Job: a fixed pin that carries the roller tensioning a crawler's belt. Put z = 0 on the outer face of its carrier, a 4 mm aluminium plate with a reamed 8 H7 hole. The plate's back lies flat on the crawler's wall, so nothing may come through.

The roller turns on two 685 bearings (bore 5, inner ring 6.9 mm outside). Their inner rings slide on the pin, and the first one starts at z = 1.5. The roller is 14 mm long. A retaining collar with a 5 mm bore follows, from z = 15.7 to 24.2.

At worst the belt loads the roller with 118 N, square to the pin, at z = 8.5. The pin must not work loose in the plate, which can reach 80 °C. Wet, dusty duct air. 120 pieces a year.

The pin is a cantilever held only by its seat in the plate. Its weakest section is where the 5 mm journal starts, 7 mm from the load: 118 x 7 / 12.2 = 68 MPa. Stainless 420 bears that easily and resists rust, and the pin is turned from bar.

The seat is 8.05 h7 in the 8 H7 hole, so it is 0.020 to 0.050 mm tight. Aluminium grows more than steel: at 80 °C the hole gains about 0.006 mm on the pin, and the fit stays tight. The seat is 3.8 mm long, 0.2 short of the plate's back.

A 10 mm flange, 1 mm thick, stops the pin against the plate when it is pressed in. Next to it a 6.8 mm neck ends at z = 1.5. It meets only the bearing's inner ring, so seal and outer ring run free.

The journal is 4.99 mm, an easy slide for the rings, and runs plain to z = 24.2. Its end is chamfered to lead them on.

The part in FreeCAD (millimetres):

```python
"""Tension pin. z = 0 is the outer face of the slider, the plate that carries the pin."""

import FreeCAD as App
import Part
from FreeCAD import Vector

TOOTH_BAND = 14
STEP_H = 1.5
WHEEL_X = 54
TRAY_W = 100
WALL_X = TRAY_W / 2
BREAK = 0.3
SLIP = 0.02
END_PLAY = 0.2
B685 = (5, 11, 5, 6.9)
SLIDER_T = 4
PIN_SEAT_D, PIN_PRESS, PIN_SEAT_L = 8, 0.05, 3.8
PIN_COLLAR_D, PIN_COLLAR_L, PIN_NOSE_D = 10, 1, 6.8
PIN_X = WALL_X + SLIDER_T
ROLLER_W = TOOTH_BAND
ROLLER_X = WHEEL_X + STEP_H
COLLAR_L = 8
COLLAR_NOSE = 0.5
COLLAR_X = ROLLER_X + ROLLER_W + END_PLAY
PIN_L = COLLAR_X + COLLAR_NOSE + COLLAR_L - PIN_X


def section(*points):
    """Half section of a round piece, from (diameter, z) corners."""
    corners = [Vector(d / 2, 0, z) for d, z in points]
    return Part.Face(Part.makePolygon(corners + corners[:1]))


PIN_JOURNAL, PIN_SHOULDER = B685[0] - SLIP / 2, ROLLER_X - PIN_X

seat = PIN_SEAT_D + PIN_PRESS
half = section((0, -PIN_SEAT_L), (seat - 2 * BREAK, -PIN_SEAT_L), (seat, BREAK - PIN_SEAT_L), (seat, 0), (PIN_COLLAR_D, 0), (PIN_COLLAR_D, PIN_COLLAR_L),
               (PIN_NOSE_D, PIN_COLLAR_L), (PIN_NOSE_D, PIN_SHOULDER), (PIN_JOURNAL, PIN_SHOULDER), (PIN_JOURNAL, PIN_L - BREAK), (PIN_JOURNAL - 2 * BREAK, PIN_L), (0, PIN_L))
pin = half.revolve(Vector(0, 0, 0), Vector(0, 0, 1), 360)

result = pin
Part.show(result)
```
